This part covers the service hatch of an orbital shaker, directly under its moving tray. Heights are from the housing's top, places from the hatch's middle.

- Hatch: 220 x 246 mm. A foam seal 16 mm wide surrounds it.
- The cover seats 1 mm up, on the heads of eight M3 nuts at x = 0 and ±118, y = 0 and ±131.
- Four posts, 18.4 mm thick, pass through at (±62, 63) and (±62, -97). Each runs round a circle of 9.5 mm radius.
- The tray's underside passes at 6 mm, and screw heads below reach up to -1.4 mm. Keep at least 1.5 mm from everything that moves.
- Liquid lying on the cover must not run down the post openings.
- It must be earthed by an M4 press-in stud near (98, 109).
- Wiped with detergent and ethanol.

We build 1,000 machines a year, with one cover each.

Only 5 mm lies between the seats and the tray, and 1.5 mm of that must stay free, so the cover has to be thin. I use 1 mm DC01 steel, punched on a turret and powder-coated, left bare at the earth stud.

The sheet is 252 x 278 mm, which covers the seal to its outer edge. Its corners are cut off by 4 mm. Eight 4 mm holes take the M3 screws with room for small errors, and a ninth takes the stud.

A post sweeps 18.4 + 19 = 37.4 mm. Holes of 44 mm leave 3.3 mm all round. Each hole's edge is drawn up into a 2 mm collar, so a shallow puddle stays on the cover. An edge stretched from about 41 to 44 mm keeps nearly the sheet's full 1 mm, so the collars are 46 mm outside; at 45 mm their walls would be 0.5 mm, half of what the sheet gives. The collars end 4 mm above the housing, 2 mm under the tray, which leaves some room for the powder coat. The flat underside, 1 mm up, clears the screw heads by 2.4 mm.

CAD program (FreeCAD, mm):

```python
"""Access panel. z = 0 is its flat underside, 1 mm above the housing's top."""

import FreeCAD as App
import Part
from FreeCAD import Vector


def four(x, y):
    return [(-x, -y), (x, -y), (x, y), (-x, y)]


HATCH_W, HATCH_L, HATCH_Y, HATCH_LAP = 220, 246, 11, 16
ACCESS_W, ACCESS_L, ACCESS_T, ACCESS_CORNER = HATCH_W + 2 * HATCH_LAP, HATCH_L + 2 * HATCH_LAP, 1, 4
ACCESS_SCREWS = [(i * (HATCH_W + HATCH_LAP) / 2, j * (HATCH_L + HATCH_LAP) / 2) for i in (-1, 0, 1) for j in (-1, 0, 1) if i or j]
ACCESS_STUD, ACCESS_HOLE_D, KERB_H = (98, 109), 44, 2
ORBIT_Y = -6
TRAY_POSTS = four(62, 80)  # from the tray's middle
ACCESS_HOLES = [(x, y + ORBIT_Y - HATCH_Y) for x, y in TRAY_POSTS]


def hole(x, y, radius):
    return Part.makeCylinder(radius, ACCESS_T + KERB_H + 2, Vector(x, y, -1))


panel = Part.makeBox(ACCESS_W, ACCESS_L, ACCESS_T, Vector(-ACCESS_W / 2, -ACCESS_L / 2, 0))
corners = [e for e in panel.Edges if abs(e.Length - ACCESS_T) < 1e-6]
panel = panel.makeChamfer(ACCESS_CORNER, corners)

# collars keep spills out of the holes for the tray's posts; drawn up from the sheet, they keep its thickness
collars = [Part.makeCylinder(ACCESS_HOLE_D / 2 + ACCESS_T, ACCESS_T + KERB_H, Vector(x, y, 0)) for x, y in ACCESS_HOLES]
panel = panel.fuse(collars).removeSplitter()

holes = [hole(x, y, ACCESS_HOLE_D / 2) for x, y in ACCESS_HOLES]
holes += [hole(x, y, 4 / 2) for x, y in ACCESS_SCREWS + [ACCESS_STUD]]
panel = panel.cut(holes).removeSplitter()

result = panel
Part.show(result)
```
